A hose must leave a cold plate in a direction chosen at fitting. Design the swivelling elbow; 10,000 a year.

Its socket, measured from the mouth: 9.8 mm bore to 7.5 deep, narrowing to 9 at 8.5, 9 to 13.3, then 6.85 to 15.5, where a 5 mm passage begins. Two O-rings, 6.5 bore and 1.5 cord, seal in the 9 mm part. A flat steel key, 2 mm thick with its edges rounded by 0.4, crosses the socket 4 mm deep, its edge 4 mm from the axis, and must hold the elbow in. A second elbow sits 16 mm beside it; the base below stands out 5.5 mm.

The hose is 6 x 11.5 mm. Its collar is 13.5 mm outside, 14.5 long, 11 in the bore, with a 0.8 mm lip, hole 7.9.

Load: 100 N on the hose from any direction. Coolant: 1.4 l/min, 60 °C, 1.5 bar. Moulds may have two slides.

PPS-GF40 is stiff in hot coolant and can be moulded with both passages, one slide for each. They taper from 5 mm at the ends to 4.5 where they meet, at 1.5 m/s.

The rings sit on a plain 6.6 mm tip, squeezed by 20% in the 9 mm bore. A plain tip can be formed by the stem's slide, so no parting line runs under them. The tip's end is guided in the 6.85 bore.

A 2.4 mm groove, 7.8 mm at its root, takes the key all round, so the elbow turns freely. A 100 N pull parallel to the stem, 19.5 mm out at the barb's tip, gives up to 1,950 / 40 = 49 MPa. The root is rounded by 0.4.

The leg's axis lies 12.5 mm before the mouth, so the collar passes the base by 0.25 before play. Three 7.6 mm ridges on a 6.6 root grip the hose; 100 N sideways at the tip gives 61 MPa.

The part in FreeCAD (millimetres):

```python
"""Elbow. The axes of stem and leg meet at the origin; the socket's mouth lies at y = 12.5."""

import FreeCAD as App
import Part
from FreeCAD import Vector

BORE = 5
BARB_ROOT, BARB_RIDGE, RIDGE_PITCH, RIDGES, BARB_NECK = 6.6, 7.6, 3.5, 3, 3.5  # for hose of 6 bore
RIDGE_BACK, RIDGE_LAND = 0.6, 0.4
BARB_L = BARB_NECK + RIDGES * RIDGE_PITCH
COLLAR_LIP = 0.8
COLLAR_HOLE = 7.9
COLLAR_PLAY = 0.25
GLAND_DEPTH = 1.2
BREAK = 0.3
SWIVEL_X = 8
SWIVEL_D = 9
SWIVEL_DEPTH = 15.5
SWIVEL_PLAY = 0.25
MOUTH_D = 9.8
MOUTH_L = 7.5
STEM_FLOAT = 0.5
TIP_D = SWIVEL_D - 2 * GLAND_DEPTH
LOCK_AT, LOCK_W, GLAND_AT = 4, 2.4, 9.3  # from the mouth of the bore
LOCK_BAR = (8, 2)
LOCK_R = 0.4
LOCK_PLAY = 0.2
ELBOW_REACH, NECK_D, LEG_D, HEEL, LEG_L = 12.5, 10, 10.5, 4.5, 5.5
ELBOW_BORE, ELBOW_PLAY = 4.5, 0.3

X, Y = Vector(1, 0, 0), Vector(0, 1, 0)


def turned(across, axis, outline):
    """Revolves an outline of (radius, height) about the axis."""
    points = [across * r + axis * h for r, h in outline]
    return Part.Face(Part.makePolygon(points + points[:1])).revolve(Vector(0, 0, 0), axis, 360)


def barb_outline(start):
    """The seat for the collar's lip and the ridges that grip the hose, as (radius, height) from the shoulder to the tip."""
    seat = (COLLAR_HOLE - COLLAR_PLAY) / 2
    outline = [(seat, start), (seat, start + COLLAR_LIP), (BARB_ROOT / 2, start + COLLAR_LIP + RIDGE_BACK)]
    for k in range(RIDGES):
        z = start + BARB_NECK + k * RIDGE_PITCH
        outline += [(BARB_ROOT / 2, z), (BARB_RIDGE / 2, z + RIDGE_BACK), (BARB_RIDGE / 2, z + RIDGE_BACK + RIDGE_LAND)]
    return outline + [(BARB_ROOT / 2, start + BARB_L)]


def elbow_bores():
    """The passages of stem (+y) and leg (+x)."""
    stem_end, leg_end = ELBOW_REACH + SWIVEL_DEPTH - STEM_FLOAT, LEG_L + BARB_L
    stem = turned(X, Y, [(0, 0), (ELBOW_BORE / 2, 0), (BORE / 2, stem_end + 1), (0, stem_end + 1)])
    leg = turned(Y, X, [(0, -BORE / 2), (ELBOW_BORE / 2 + 0.03, -BORE / 2), (BORE / 2, leg_end + 1), (0, leg_end + 1)])
    return stem, leg


def elbow_outside():
    """Both rings sit on the stem's plain tip, between its shoulder and the socket's step; the tip runs in the socket behind them."""
    mouth, r, tip, root = (MOUTH_D - SWIVEL_PLAY) / 2, (SWIVEL_D - SWIVEL_PLAY) / 2, TIP_D / 2, SWIVEL_X - (LOCK_BAR[0] + LOCK_PLAY) / 2
    shoulder, a, b, step, gland, end = [ELBOW_REACH + at for at in (-ELBOW_PLAY, LOCK_AT - LOCK_W / 2, LOCK_AT + LOCK_W / 2, MOUTH_L - STEM_FLOAT, GLAND_AT, SWIVEL_DEPTH - STEM_FLOAT)]
    stem = turned(X, Y, [(0, 0), (NECK_D / 2, 0), (NECK_D / 2, shoulder), (mouth, shoulder), (mouth, a), (root, a), (root, b), (mouth, b), (mouth, step),
                         (r, step), (r, gland), (tip, gland), (tip, end - BREAK), (tip - BREAK, end), (0, end)])
    circles = [e for e in stem.Edges if isinstance(e.Curve, Part.Circle)]
    corners = [e for e in circles
               if abs(e.Curve.Radius - root) < 0.01 or (abs(e.Curve.Radius - tip) < 0.01 and e.Curve.Center.y < gland + 0.01)]
    stem = stem.makeFillet(LOCK_R, corners)
    leg = turned(Y, X, [(0, -HEEL), (LEG_D / 2 - 1, -HEEL), (LEG_D / 2, 1 - HEEL), (LEG_D / 2, LEG_L), *barb_outline(LEG_L), (0, LEG_L + BARB_L)])
    return stem.fuse(leg)


stem_bore, leg_bore = elbow_bores()
result = elbow_outside().cut(stem_bore).cut(leg_bore).removeSplitter()
Part.show(result)
```
